Design the long side panel of the equipment tub in a survey boat; 400 a year, two per boat. x runs aft from the bow, z up from the hull's top edge, in mm.

The panel stands upright with its inner face 92 from the centre line. On its outer side the hull's inside lies at z −74 at x 210, −95 at 320, −106 at 420, and −109 from 520 aft. The transom's inner face is at x 975 near the bottom, and must place the tub lengthwise.

Panels 3 thick cross at x 218 and 848 (tabs 8 high at z −56 and −22), and at 320, 420, 506 and 666 (tab at −86). Floor plates 2 thick lie on z −78, with 16 wide tabs at x 345, 485, 516, 659, 684 and 818. Half of a 25 kg load, 123 N, rests on each panel. Foam is poured outside it to z −5.

The hull carries this panel along its whole lower edge, so 123 N hardly bends it. What matters is that it fits the hull and places everything else. I cut it by laser from 3 mm ABS, which bonds to the hull and follows the curved bottom without tooling.

The slots do the work of a jig. Each is 0.2 mm larger than its tab, so the tub goes together by hand and is square before it is glued. The panel runs 8 mm past the end panels, which leaves material round their slots.

The top is at z −5, level with the foam it holds back. Behind the tub only a low tail goes on, 23 mm high, to x 975. There it stops on the transom and so places the tub, and the rest of the stern is left to foam.

The model, in FreeCAD:

```python
"""Girder, drawn lying flat: x runs aft as in the brief, y is the brief's z, and the thickness runs along z from 0 to 3."""

import math

import FreeCAD as App
import Part
from FreeCAD import Vector

WALL = 2.5
TRANSOM, TRANSOM_RAKE, TRANSOM_RADIUS = 981, 2, 8
KEEL_Z, DEADRISE, KEEL_RADIUS = -130, 12.5, 120
FOREFOOT = [(0, -10), (110, -82), (300, -130), (520, KEEL_Z)]  # the keel's curve up to the stem: x, z of its poles
TUB_X, TUB_Y, TUB_TOP, PANEL, GIRDER_LAP = (221, 848), 92, -5, 3, 8  # TUB_X and TUB_Y: inside
FLOOR, SHEET = -78, 2  # FLOOR: the top of the frames
BULKHEAD_X, FRAME_X = (TUB_X[0] - PANEL, TUB_X[1]), (320, 420, 506, 666)
BULKHEAD_TABS = (-56, -22)
FRAME_TAB = -86
TAB_HIGH = 8
TAB_WIDE = 16
TAB_PLAY = 0.2
EAR = 24
CRADLE_X = (504, 671)
TRAY_X = (672, 830)


def hull_section(y):
    """The room in the hull on an upright plane, y off the keel, with z up."""
    rise, rake = math.radians(DEADRISE), math.radians(TRANSOM_RAKE)
    apex = WALL / math.cos(rise) - KEEL_RADIUS * (1 / math.cos(rise) - 1)
    height = apex + y * math.tan(rise)  # of the bottom, square to the keel

    keel = Part.BezierCurve()
    keel.setPoles([Vector(x, z, 0) for x, z in FOREFOOT])
    keel = keel.toShape()
    points = []
    for i in range(61):
        along = keel.tangentAt(i / 60)
        points.append(keel.valueAt(i / 60) + Vector(-along.y, along.x, 0) * height)
    forefoot = Part.BSplineCurve()
    forefoot.interpolate(points)

    def transom_at(z):
        return Vector(TRANSOM - WALL / math.cos(rake) + z * math.tan(rake), z, 0)

    # the round between bottom and transom, cut at a slant by the upright plane
    bottom_normal = Vector(0, -math.sin(rise), -math.cos(rise))
    transom_normal = Vector(math.cos(rake), 0, -math.sin(rake))
    edge = bottom_normal.cross(transom_normal)
    turn = bottom_normal.getAngle(transom_normal)
    reach = (TRANSOM_RADIUS - 2 - WALL) * math.tan(turn / 2)
    up = Vector(math.sin(rake), 0, math.cos(rake))
    corner = transom_at(KEEL_Z + height)
    low = corner - Vector(reach / math.sin(edge.getAngle(Vector(1, 0, 0))), 0, 0)
    high = corner + Vector(up.x, up.z, 0) * (reach / math.sin(edge.getAngle(up)))
    blend = Part.BezierCurve()
    blend.setPoles([low, corner, high])
    blend.setWeight(2, math.cos(turn / 2))

    top = transom_at(points[0].y)
    return Part.Face(Part.Wire([
        forefoot.toShape(),
        Part.LineSegment(points[-1], low).toShape(),
        blend.toShape(),
        Part.LineSegment(high, top).toShape(),
        Part.LineSegment(top, points[0]).toShape(),
    ]))


EARS = {"sounder": (345, 485), **{plate: (fore + EAR / 2, aft - EAR / 2) for plate, (fore, aft) in (("cradle", CRADLE_X), ("tray", TRAY_X))}}


def slot(x, z, wide, high):
    return Part.makeBox(wide, high, PANEL, Vector(x - wide / 2, z - high / 2, 0))


def make_girder():
    room = hull_section(TUB_Y + PANEL)
    fore, aft = BULKHEAD_X[0] - GIRDER_LAP, BULKHEAD_X[1] + PANEL + GIRDER_LAP
    corners = [(fore, KEEL_Z), (TRANSOM, KEEL_Z), (TRANSOM, FRAME_TAB), (aft, FRAME_TAB), (aft, TUB_TOP), (fore, TUB_TOP)]
    outline = Part.Face(Part.makePolygon([Vector(x, z, 0) for x, z in corners + corners[:1]]))
    thickness = Vector(0, 0, PANEL)
    girder = room.extrude(thickness).common(outline.extrude(thickness))

    tabs = [(x + PANEL / 2, z) for x in BULKHEAD_X for z in BULKHEAD_TABS] + [(x + PANEL / 2, FRAME_TAB) for x in FRAME_X]
    slots = [slot(x, z, PANEL + TAB_PLAY, TAB_HIGH + TAB_PLAY) for x, z in tabs]
    slots += [slot(x, FLOOR + SHEET / 2, TAB_WIDE + TAB_PLAY, SHEET + TAB_PLAY) for ears in EARS.values() for x in ears]
    return girder.cut(Part.makeCompound(slots))


result = make_girder()
Part.show(result)
```
